We need the left wall, opposite the hinges, of the hood over a metal powder printer's electron gun. Measure x left from the tower's centre, y back from the hood's front, z up from its lower edge.

The outside continues the tower: x 236 at y 0, straight to x 335 at y 320, then straight back. The hood's front and roof are one 2 mm steel sheet, with outer faces at y 0 and z 387 and a 130 radius between. Its left edge lies 2.1 inside that outline in x and ends at y 347.

On the tower behind, at x 318, a 16 mm magnet (z 187, face at y 347) holds the hood shut; a 12 mm inductive sensor (z 107, nose at y 348.5) must detect it.

The wall sees hand loads and the magnet's pull, in a dry room. Twelve a year.

This wall has to close the hood's side, match the tower's outline and give magnet and sensor something to act on. Steel does the last job without an added target, so I take 2 mm DC01, laser-cut and folded. It is welded to the front and roof sheet, which is equally thick, and powder-coated afterwards.

One bend of 17° (tan⁻¹ 99/320) follows the tower's splay. A second, of 90°, makes a 30 mm flange along the rear edge. The flange meets the magnet at y 347 and stays 1.5 mm from the sensor. Its flat part reaches 5 mm past the magnet on both sides, and the fold stiffens the free edge.

The top front corner follows the roof's 130 radius. On the splayed wall that is a quarter ellipse, 136 by 130.

The flange stops 3 mm below the top, so it passes under the 2 mm roof with 1 mm to spare.

CAD program (FreeCAD, mm):

```python
"""Hood left side.

x runs right from the tower's centre, so this wall lies at negative x.
The hood's front is at y = 20, its lower edge at z = 2933.
The brow is the hood's front and roof sheet.
"""

import math
import FreeCAD as App
import Part
from FreeCAD import Vector

UP = Vector(0, 0, 1)
TOP = 2245
SHEET = 2

HINGE_GAP = 6
TOWER_FRONT, TOWER_NOSE, TOWER_X, TOWER_KINK, TOWER_SEAM = 20, 236, 335, 340, 373
TOWER_Z, HOOD_Z, BROW_R = (TOP + 4, 3320), 2933, 130
HOOD_EDGE = TOWER_SEAM - HINGE_GAP
HEIGHT = TOWER_Z[1] - HOOD_Z

# The splay runs from the kink to the nose; the brow's curve starts at brow
kink = Vector(-TOWER_X, TOWER_KINK, HOOD_Z)
nose = Vector(-TOWER_NOSE, TOWER_FRONT, HOOD_Z)
along = nose - kink
inward = UP.cross(along).normalize()
brow = nose - along * (BROW_R / (TOWER_KINK - TOWER_FRONT))

# Bent sheet: flange, side and the back of the splay
corner = Vector(-TOWER_X, HOOD_EDGE, HOOD_Z)
inner_corner = corner + Vector(SHEET, -SHEET, 0)
inner_kink = kink + (Vector(1, 0, 0) + inward) * (SHEET / (1 + inward.x))
section = Part.makePolygon([
    Vector(30 - TOWER_X, HOOD_EDGE, HOOD_Z),
    corner,
    kink,
    brow,
    brow + inward * SHEET,
    inner_kink,
    inner_corner,
    Vector(30 - TOWER_X, HOOD_EDGE - SHEET, HOOD_Z),
    Vector(30 - TOWER_X, HOOD_EDGE, HOOD_Z),
])
side = Part.Face(section).extrude(UP * HEIGHT)


def bends(shape, points):
    """The upright edges that stand on points."""
    middles = [p + UP * (HEIGHT / 2) for p in points]
    return [e for e in shape.Edges if any(e.CenterOfMass.distanceToPoint(m) < 0.01 for m in middles)]


side = side.makeFillet(2 * SHEET, bends(side, [corner, kink]))
side = side.makeFillet(SHEET, bends(side, [inner_corner, inner_kink]))

# Front of the splay, its edge flush with the brow's curve
centre = brow + UP * (HEIGHT - BROW_R)
arc_front = nose + UP * (HEIGHT - BROW_R)
arc_top = brow + UP * HEIGHT
splay = Part.Face(Part.Wire([
    Part.LineSegment(brow, nose).toShape(),
    Part.LineSegment(nose, arc_front).toShape(),
    Part.Ellipse(arc_front, arc_top, centre).toShape(0, math.pi / 2),
    Part.LineSegment(arc_top, brow).toShape(),
]))
side = side.fuse(splay.extrude(inward * SHEET)).removeSplitter()  # its edges are square to the sheet

# the flange passes under the brow
side = side.cut(Part.makeBox(40, 2 * SHEET + 1, 4, Vector(-TOWER_X - 1, HOOD_EDGE - 2 * SHEET, TOWER_Z[1] - 3)))

result = side
Part.show(result)
```
